The base joint of a robot is driven by a toothed belt onto a hollow reducer shaft, with cables passing up the middle. This part puts the belt's drive into the shaft. Heights are from the shaft's end, positive toward the reducer.

- Shaft: Ø42 outside, Ø29 bore, six M3 threads 6 mm deep on a 35.5 mm circle in its end. The reducer's cover begins at 24.5 mm.
- Belt: HTD 5M, 9 mm wide, 64 teeth, running from 11.5 to 20.5 mm. Motor 80 mm away, ratio 1:1; the motor's pulley has flanges on both sides.
- The endless belt is slipped on from the free end, after the reducer is fitted.
- A Ø28 tube, which does not spin with the shaft, passes through the centre.
- Up to 5,500 rpm and 2.4 N m.
- Make 300 a year.

The belt length fixes the teeth: (64 × 5 − 2 × 80)/5 = 32. The belt runs beside the shaft, not beyond its end, so the pulley is a cup over the Ø42 shaft. With 32 teeth, 1.7 mm of metal remains under the grooves; 30 would leave 0.1. That thin ring is why I take 7075-T6. The blank is turned and the grooves are milled.

The teeth are 11.5 mm long, from 10 to 21.5 mm, which covers the belt and stays 3 mm off the reducer's cover. There are no flanges, since the motor's pulley guides the belt. Below the teeth the hub drops to 45.1 mm, just under the groove roots, so the belt slides on from the free end.

A 7 mm web takes six M3 screws. At 2.4 N m each carries only 2.4/0.01775/6 = 23 N. The 29 mm bore continues the shaft's and leaves 0.5 mm round the tube.

The part in build123d (millimetres):

```python
"""J1 pulley."""

import math
from collections import namedtuple
from build123d import *

LEAD = 0.5  # lead-in chamfer of bores and spigots
PITCH = {3: 0.5, 4: 0.7, 5: 0.8, 6: 1, 8: 1, 12: 1, 16: 1.5}
CLEAR = {3: 3.4, 4: 4.5, 5: 5.5, 6: 6.6}
SUNK = {3: 6.72, 4: 8.96}  # head of an ISO 10642 screw
Reducer = namedtuple("Reducer", "kind size ratio rated od flange pcd n screw cover_d cover out_d out_z out_pcd out_n in_d in_z bore grams")
REDUCERS = {"J1": Reducer("hollow", 25, 80, 63, 110, 10, 102, 12, 4, 85, 7, 85, 24, 77, 16, 42, -31.5, 29, 1440),
            "J2": Reducer("high-torque", 25, 80, 82, 110, 10, 102, 12, 4, 85, 6, 85, 38, 77, 16, 14, -21, 0, 1660),
            "J3": Reducer("high-torque", 17, 80, 29, 80, 8, 74, 12, 3, 60, 7, 60, 30, 54, 16, 14, -19, 0, 750),
            "J4": Reducer("hollow", 17, 50, 16, 80, 8, 74, 12, 3, 60, 7, 60, 30, 54, 16, 32, -26.5, 19, 630),
            "J5": Reducer("flat cup", 14, 80, 5.4, 55, 8, 49, 8, 3, 36, 1.5, 31, 23.5, 25, 8, 8, -9.5, 0, 350),
            "J6": Reducer("compact", 14, 50, 5.4, 64, 12, 57, 8, 3, 36, 2, 50, 25.5, 44, 8, 16, -7.2, 0, 450)}
INPUT_PCD = {"J1": 35.5, "J4": 25.5}  # six M3 in the end of a hollow input shaft
Tooth = namedtuple("Tooth", "name pitch width back land outline depth mouth root_r face flange rim")
HTD5 = Tooth("HTD 5M", 5, 9, 1.17, 0.57, ((0.58, 1.94), (1.07, 1.61), (1.44, 0.97), (1.8, 0)), 2.16, 3.25, 1.5, 10.6, 1.2, 2.5)
HTD3 = Tooth("HTD 3M", 3, 6, 0.8, 0.38, ((0.35, 1.15), (0.65, 0.94), (0.88, 0.55), (1.1, 0)), 1.28, 2, 0.9, 7.3, 1, 2)
Belt = namedtuple("Belt", "tooth driver driven teeth centres stand")  # stand: motor face to the belt's middle
BELTS = {"J1": Belt(HTD5, 32, 32, 64, 80, 12), "J2": Belt(HTD5, 24, 24, 66, 105, 16), "J3": Belt(HTD5, 24, 24, 72, 120, 18),
         "J4": Belt(HTD3, 24, 38, 52, 30.77, 10.7), "J5": Belt(HTD3, 30, 30, 90, 90, 13.5)}
WAYS = {"X": Vector(1, 0, 0), "Y": Vector(0, 1, 0), "Z": Vector(0, 0, 1)}
CUT = Mode.SUBTRACT


def way(side):
    return WAYS[side[1]] * (1 if side[0] == "+" else -1)


def level(axis, h):
    """The plane square to an axis at h. Its sketches read (y, z), (x, z) or (x, y)."""
    return {"X": Plane.YZ.offset(h), "Y": Plane.XZ.offset(-h), "Z": Plane.XY.offset(h)}[axis]


def point(axis, h, at):
    return Vector({"X": (h, *at), "Y": (at[0], h, at[1]), "Z": (*at, h)}[axis])


def seat(side, h, at=(0, 0)):
    """A place on a face, with z out of that face."""
    return Location(Plane(point(side[1], h, at), WAYS["Y" if side[1] == "X" else "X"], way(side)))


def polar(r, angle, centre=(0, 0)):
    return centre[0] + r * math.cos(math.radians(angle)), centre[1] + r * math.sin(math.radians(angle))


def ring(pcd, n, centre=(0, 0)):
    """A bolt circle that straddles the x axis; of six holes, two lie on the y axis."""
    return [polar(pcd / 2, (k + 0.5) * 360 / n, centre) for k in range(n)]


def stroke(width, start, end):
    with BuildSketch() as sketch:
        with Locations(((start[0] + end[0]) / 2, (start[1] + end[1]) / 2)):
            SlotCenterToCenter(math.dist(start, end), width, rotation=math.degrees(math.atan2(end[1] - start[1], end[0] - start[0])))
    return sketch.sketch


def figure(*points):
    """A closed outline; a third number rounds that corner."""
    area = sum(a[0] * b[1] - a[1] * b[0] for a, b in zip(points, points[1:] + points[:1]))
    with BuildSketch() as sketch:
        Polygon(*(p[:2] for p in (points if area > 0 else points[::-1])), align=None)
        for p in points:
            if len(p) > 2 and p[2]:
                fillet(sketch.vertices().sort_by_distance((*p[:2], 0))[0], p[2])
    return sketch.sketch


def pad(sketch, axis, start, end, mode=Mode.ADD):
    extrude(level(axis, start) * sketch, abs(end - start), dir=WAYS[axis] * math.copysign(1, end - start), mode=mode)


def spin(profile, axis="Z", at=(0, 0), mode=Mode.ADD):
    """Revolves (radius, place) points about an axis."""
    radial = WAYS["Z" if axis == "X" else "X"]
    revolve(Plane(point(axis, 0, at), radial, radial.cross(WAYS[axis])) * figure(*profile), Axis(point(axis, 0, at), WAYS[axis]), mode=mode)


Cut = namedtuple("Cut", "name kind side top floor size at", defaults=[((0, 0),)])


def hole_profile(cut):
    """Radius and depth of a round feature."""
    deep, r = abs(cut.top - cut.floor), cut.size / 2
    if cut.kind == "bore":
        return [(r + LEAD, 0), (r, LEAD), (r, deep)]
    if cut.kind == "tap":
        core, drilled = r - PITCH[cut.size] / 2, deep + 2 * PITCH[cut.size]
        return [(r, 0), (r, deep), (core, deep), (core, drilled)]
    if cut.kind == "pin":
        return [(r, 0), (r, deep), (r - 0.1, deep), (r - 0.1, deep + 0.6)]
    if cut.kind == "sink":
        r = CLEAR[cut.size] / 2
        return [(SUNK[cut.size] / 2, 0), (r, SUNK[cut.size] / 2 - r), (r, deep)]
    return [(r, 0), (r, deep)]


def machine(cuts):
    for cut in cuts:
        if cut.kind in ("pocket", "mark"):
            pad(stroke(cut.size, *cut.at) if cut.kind == "mark" else cut.size, cut.side[1], cut.top, cut.floor, CUT)
            continue
        steps = hole_profile(cut)
        tool = Solid.revolve(Face(Wire.make_polygon([(0, 0, 0), *((r, 0, -z) for r, z in steps), (0, 0, -steps[-1][1])])), 360, Axis.Z)
        add([tool.moved(seat(cut.side, cut.top, at)) for at in cut.at], mode=CUT)


def pitch_r(tooth, n):
    return n * tooth.pitch / (2 * math.pi)


def groove(tooth, n):
    """One groove of a pulley, on +x."""
    tip = pitch_r(tooth, n) - tooth.land
    root = tip - tooth.depth
    with BuildSketch() as sketch:
        with BuildLine():
            Polyline((root + tooth.root_r, tooth.root_r), (tip - 0.3, tooth.mouth / 2), (tip + 0.5, tooth.mouth / 2 + 0.3), (tip + 0.5, -tooth.mouth / 2 - 0.3), (tip - 0.3, -tooth.mouth / 2), (root + tooth.root_r, -tooth.root_r))
            ThreePointArc((root + tooth.root_r, -tooth.root_r), (root, 0), (root + tooth.root_r, tooth.root_r))
        make_face()
    return sketch.sketch


def grooves(tooth, n):
    with BuildSketch() as sketch:
        with PolarLocations(0, n):
            add(groove(tooth, n))
    return sketch.sketch


HOLLOW_PULLEYS = {"J1": (7, 21.5, 11.5, "+Z"), "J4": (25, 3, 7.3, "-Z")}


def hollow_pulley_profile(joint):
    """The belt goes on from behind: at J1 over a hub below the grooves' roots, at J4 up to a drum that serves as its flange."""
    (web, recess, teeth, side), r, belt = HOLLOW_PULLEYS[joint], REDUCERS[joint], BELTS[joint]
    tip = pitch_r(belt.tooth, belt.driven) - belt.tooth.land
    rear, step, front = (tip - belt.tooth.depth - 0.2, recess - teeth, tip) if side == "+Z" else (tip, teeth - web, tip + belt.tooth.rim)
    return [(rear, -web), (rear, step), (front, step), (front, recess), (r.in_d / 2 + 0.3, recess), (r.in_d / 2, recess - 0.3), (r.in_d / 2, 0), (r.bore / 2, 0), (r.bore / 2, -web)]


def hollow_pulley_cuts(joint):
    web, _, _, side = HOLLOW_PULLEYS[joint]
    return [Cut("screw holes", "drill", side, *((0, -web) if side == "+Z" else (-web, 0)), CLEAR[3], ring(INPUT_PCD[joint], 6))]


joint = "J1"

web, recess, teeth, side = HOLLOW_PULLEYS[joint]
with BuildPart() as pulley:
    spin(hollow_pulley_profile(joint))
    pad(grooves(BELTS[joint].tooth, BELTS[joint].driven), "Z", *((recess, recess - teeth) if side == "+Z" else (-web, teeth - web)), CUT)
    machine(hollow_pulley_cuts(joint))

result = pulley.part
```
